Please design the piece that closes a quadcopter's rear arm from below, houses its motor and stands on the ground.

Datum: the arm's underside is z = 0, and x runs outward with the fold pivot at x -3.5. The outline to close is a pod of 13.9 mm radius round x 42.5 and a channel from there toward the pivot, as far as the fork. The channel's flanks run from y 5.8 at x -3.5, and from y -9.7 at x -10.2, to y ±6.9 at x 29.45. Above y -2.5 the channel stays open up to x 9.9, where the leads pass between two guides that hang from the arm to z -2. The arm offers three screw bosses, ending at z 0.5, at (17, -1.5) and (42.5, ±9.2), for 1.7 x 5 screws. The motor is 8.5 mm across on x 29.45. Its lower end is at z -13.4, where two 0.9 mm leads come out; the arm grips only its top 6.6 mm. Cooling air comes down from the arm and has to get out. A bearing tower, 7.8 mm across, hangs to z -3 at x 42.5, with a shaft head 0.8 mm below it. A red lens, spanning x 39.1 to 50.2 and 4 mm wide, must shine down and outward. The fork round the pivot has a 9 mm radius and must swing clear.

The floor is at z -32. All 165 g may land on this one foot, outdoors, on grass or paving. We build 150,000 a year.

I combine cover, motor housing and foot in one ABS moulding, because separate pieces would add screws and a joint just where landings load it. It draws straight up and down.

The plate is 1.6 mm thick and stays at least 9.4 mm from the pivot, clear of the fork. A notch up to x 9.9 clears the leads and their guides. Below it the leg is round in front of the motor and slopes up behind, with 1.1 mm walls. The slope faces down and outward, so the lens window goes there, with an air slot below it.

The arm holds less than a third of the motor, so four ribs cradle its last 3.5 mm with under 0.1 mm of clearance. That keeps the pinion from leaning out of mesh.

The housing ends at z -19. From there a hollow foot, about 4.7 mm across above its rounded tip, goes down to the floor at -32; a solid one would sink and weigh more. Screw heads sit in recesses with 1.2 mm of plastic under them.

The model, in build123d:

```python
"""Rear leg A."""

import math
from collections import namedtuple
from build123d import *

RIB_DRAFT = 0.6                  # ribs, bosses, slides
CLEAR_D = 2.1
HEAD_ROOM_D = 3.7
CUP_D = 5.8
SEAM = 22                        # between hull and top cover, at the nose
RISE = 10                        # the rear seam, outriggers and arms lie this much higher
FORK_R = 9
Station = namedtuple("Station", "name x y z inward folded opened reach stretch bight hand")
FRONT_PIVOT, FRONT_SWEEP, FRONT_FOLD = (46, -51.5), 30, (77, 185, 36, 0, (0.9, -2.7))
REAR_PIVOT, REAR_SWEEP, REAR_FOLD = (48.3, 54.3), 40, (38, 168, 44.5, 3.5, (2.7, -2.2))
STATIONS = [Station("front left", *FRONT_PIVOT, SEAM, 180 - FRONT_SWEEP, *FRONT_FOLD, 1),
            Station("front right", -FRONT_PIVOT[0], FRONT_PIVOT[1], SEAM, FRONT_SWEEP, *FRONT_FOLD, -1),
            Station("rear left", *REAR_PIVOT, SEAM + RISE, 180 + REAR_SWEEP, *REAR_FOLD, -1),
            Station("rear right", -REAR_PIVOT[0], REAR_PIVOT[1], SEAM + RISE, -REAR_SWEEP, *REAR_FOLD, 1)]
REAR = STATIONS[2:]
ARM_LENGTH = 42.5
LUG = (-6.7, -9.7)               # corner of the arm's outline, from the pivot
FLANK_ROOT, FLANK_POD = 5.8, 6.9
POD_R = 13.9
DECK_BOTTOM = 6.6
MODULE = 0.3
GEAR_TEETH = 75
PINION_TEETH = 12
MOTOR_X = ARM_LENGTH - MODULE * (GEAR_TEETH + PINION_TEETH) / 2
MOTOR_D = 8.5
MOTOR_LENGTH = 20
COVER_SCREWS = [(17, -1.5), (ARM_LENGTH, 9.2), (ARM_LENGTH, -9.2)]
COVER_T, COVER_SEAT, CUP_TOP = 1.6, -0.7, 0.5
LEG_VENT = (33.6, 37.2, 2)
CRADLE_X, CRADLE_H = 2.9, 3.5                                                # ribs in the leg round the motor's lower end
LEG_X, LEG_BOTTOM, LEG_WALL, LEG_FLOOR = 27.3, -19, 1.1, 1.5
LEG_ENDS = ((6.6, 52.5, 4.6), (6.3, 33, 3.4))     # top and bottom: nose radius, x and half width of the back
LEG_WINDOW = (39, 50.3, 2.1)                        # from x, to x, half width
FOOT_D = 4.6                                        # the rear feet are longer by the rise


def tan(degrees):
    return math.tan(math.radians(degrees))


def polar(r, degrees):
    return r * math.cos(math.radians(degrees)), r * math.sin(math.radians(degrees))


def outline(points, z=0):
    return Face(Wire.make_polygon([(x, y, z) for x, y in points]))


def corners(x0, x1, y0, y1):
    return [(x0, y0), (x1, y0), (x1, y1), (x0, y1)]


def block(x0, x1, y0, y1, z0, z1):
    return Solid.make_box(x1 - x0, y1 - y0, z1 - z0, Plane((x0, y0, z0)))


def shrunk(points, by):
    """A polygon with every side moved inward."""
    turn = math.copysign(1, sum(a[0] * b[1] - a[1] * b[0] for a, b in zip(points, points[1:] + points[:1])))
    moved = []
    for k, p in enumerate(points):
        a, b = (Vector(p) - Vector(points[k - 1])).normalized(), (Vector(points[(k + 1) % len(points)]) - Vector(p)).normalized()
        mitre = (a + b) / (1 + a.dot(b)) * by * turn
        moved.append((p[0] - mitre.Y, p[1] + mitre.X))
    return moved


def rib(points, root, tip, draft=RIB_DRAFT):
    """A polygon drawn at its root, drafted toward its tip."""
    far = shrunk(points, abs(tip - root) * tan(draft))
    return Solid.make_loft([outline(points, root).outer_wire(), outline(far, tip).outer_wire()], ruled=True)


def boss(at, root, tip, d, draft=RIB_DRAFT):
    """A round boss, or the pin of a hole, with diameter d at its tip."""
    plane, height = Plane((*at, root), z_dir=(0, 0, tip - root)), abs(tip - root)
    return Solid.make_cone(d / 2 + height * tan(draft), d / 2, height, plane) if draft else Solid.make_cylinder(d / 2, height, plane)


def pin(at, z0, z1, d):
    return boss(at, z0, z1, d, 0)


def lead_in(at, mouth, inward, d, size=0.3):
    """The chamfer at a bore's mouth."""
    return boss(at, mouth - inward * 0.1, mouth + inward * size, d, 45)


def handed(points, hand):
    return [(x, hand * y) for x, y in points]


def arm_plan(s, inset=0.0):
    root, end = -s.stretch, MOTOR_X + 2
    outer, inner = (FLANK_POD + LUG[1]) / (MOTOR_X - root - LUG[0]), (FLANK_POD - FLANK_ROOT) / (MOTOR_X - root)
    return shrunk([(root + LUG[0], LUG[1]), (end, -FLANK_POD - 2 * outer), (end, FLANK_POD + 2 * inner), (root, FLANK_ROOT), (root + LUG[0], 0)], inset)


def cone(at, z0, z1, r, draft=RIB_DRAFT):
    """A drafted round with radius r at z0."""
    return boss(at, z0, z1, 2 * (r - abs(z1 - z0) * tan(draft)), draft)


def leg_body(inset, top=0, bottom=LEG_BOTTOM):
    """The leg: round in front, sloping behind; with an inset, the room in it."""
    wires = []
    for z in (top, bottom):
        r, back, half = (a + (b - a) * (z + COVER_T) / (LEG_BOTTOM + COVER_T) for a, b in zip(*LEG_ENDS))
        r, back, half = r - inset, back - 1.45 * inset, half - 0.9 * inset
        x, y = polar(r, 80)
        wires.append(Wire([Edge.make_three_point_arc((LEG_X + x, y, z), (LEG_X - r, 0, z), (LEG_X + x, -y, z)), Edge.make_line((LEG_X + x, -y, z), (back, -half, z)),
                           Edge.make_line((back, -half, z), (back, half, z)), Edge.make_line((back, half, z), (LEG_X + x, y, z))]))
    return Solid.make_loft(wires, ruled=True)


def leg_opening(x0, x1, half):
    return block(x0, x1, -half, half, LEG_BOTTOM, 0)


s = REAR[0]

root, drop, motor, motor_end, foot = (-s.stretch, 0), s.z, (MOTOR_X, 0), DECK_BOTTOM - MOTOR_LENGTH, (LEG_X, 0)
with BuildPart() as cover:
    plate = rib(arm_plan(s, 0.1), 0, -COVER_T, 20).cut(
        pin(root, -3, 1, 2 * FORK_R + 0.8), Pos(*root) * block(-10, 13.4, -2.5, 10, -3, 1), Pos(*root) * block(-10, 5.5, -12, 0, -3, 1))
    add([plate, cone((ARM_LENGTH, 0), 0, -0.6, POD_R - 0.5, 3), cone((ARM_LENGTH, 0), -0.6, -COVER_T, POD_R - 0.55, 45), leg_body(0), boss(foot, LEG_BOTTOM, -drop, FOOT_D, 3)])
    fillet(cover.edges().group_by(Axis.Z)[0], 1)
    add([boss(at, -0.5, CUP_TOP, CUP_D) for at in COVER_SCREWS])
    add([leg_body(LEG_WALL, 1, LEG_BOTTOM + LEG_FLOOR), leg_opening(*LEG_WINDOW), leg_opening(*LEG_VENT),
         boss(foot, LEG_BOTTOM + 2, -drop + LEG_WALL, FOOT_D - 2 * LEG_WALL, 3)], mode=Mode.SUBTRACT)
    # four ribs cradle the motor's lower end, so that the mesh doesn't hang on the socket's grip alone
    top = motor_end + CRADLE_H
    room = [cone(motor, top, motor_end - 0.25, MOTOR_D / 2 + 0.07), lead_in(motor, top, -1, MOTOR_D, 0.8)]
    ribs = [rib(handed(corners(x - 0.55, x + 0.55, 2.1, 8), side), LEG_BOTTOM + 0.5, top) for x in (MOTOR_X - CRADLE_X, MOTOR_X + CRADLE_X) for side in (1, -1)]
    add([solid.cut(*room) & leg_body(LEG_WALL / 2) for solid in ribs])
    add([hole for at in COVER_SCREWS for hole in (boss(at, -3, COVER_SEAT, HEAD_ROOM_D), pin(at, COVER_SEAT, CUP_TOP, CLEAR_D))], mode=Mode.SUBTRACT)

result = cover.part
```
